A robot thumb bends at its base on a fixed, hardened pin of 2.5 mm. The thumb's aluminium carrier turns on that pin, and one bearing is needed at each side: 2,000 a year.

- The carrier is 12 mm wide outside. At the pin each cheek is 2.6 mm thick, with a 3.5 mm hole.
- Outside each cheek a torsion spring lies round the pin. Its coil is 3.05 mm long and 6.9 mm wide inside, and must not rub on the pin or sag.
- A boss of the thumb's cover, 5.4 mm across, ends 2.6 mm from the cheek.
- Each side carries about 95 N when the thumb tip is loaded. The motion is slow, 35° back and forth, with grease.
- A sideways push on the tip, 98 mm away, must not make the thumb wobble.

One piece serves as bearing and as the spring's support. It is turned from phosphor bronze, which runs well on a hardened pin with grease.

The shank is 3.53 mm in diameter, a press fit in the 3.5 mm hole, and 2.5 mm long so that it stays inside the cheek. A flange 5.3 mm in diameter and 2.6 mm long stands outside. It carries the coil and leaves 1.6 mm on the diameter for the spring to tighten as it winds.

The 2.53 mm bore runs through shank and flange, so 5.1 mm bears on the pin: 95 / (2.5 × 5.1) is about 7.5 MPa. The long flange also moves the outer ends of the two bearings 17.2 mm apart, which steadies the thumb against a sideways push. The bore closes a little in pressing, so it is reamed to size afterwards.

CAD program (CadQuery, mm):

```python
"""Base bush."""

import cadquery as cq

PIN = 2.5
PLAY = 0.03
BUSH_D = 3.5
BUSH_TIGHT = 0.03
BUSH_L = 2.5
FLANGE_D = 5.3
FLANGES = {"Middle": 1.4, "Base": 2.6}

name = "Base"

bush = (
    cq.Workplane("XY")
    .circle((BUSH_D + BUSH_TIGHT) / 2)
    .extrude(-BUSH_L)
    .faces("<Z")
    .chamfer(0.15)
    .faces(">Z")
    .workplane()
    .circle(FLANGE_D / 2)
    .extrude(FLANGES[name])
    .faces(">Z")
    .workplane()
    .hole(PIN + PLAY)
)

result = bush
```
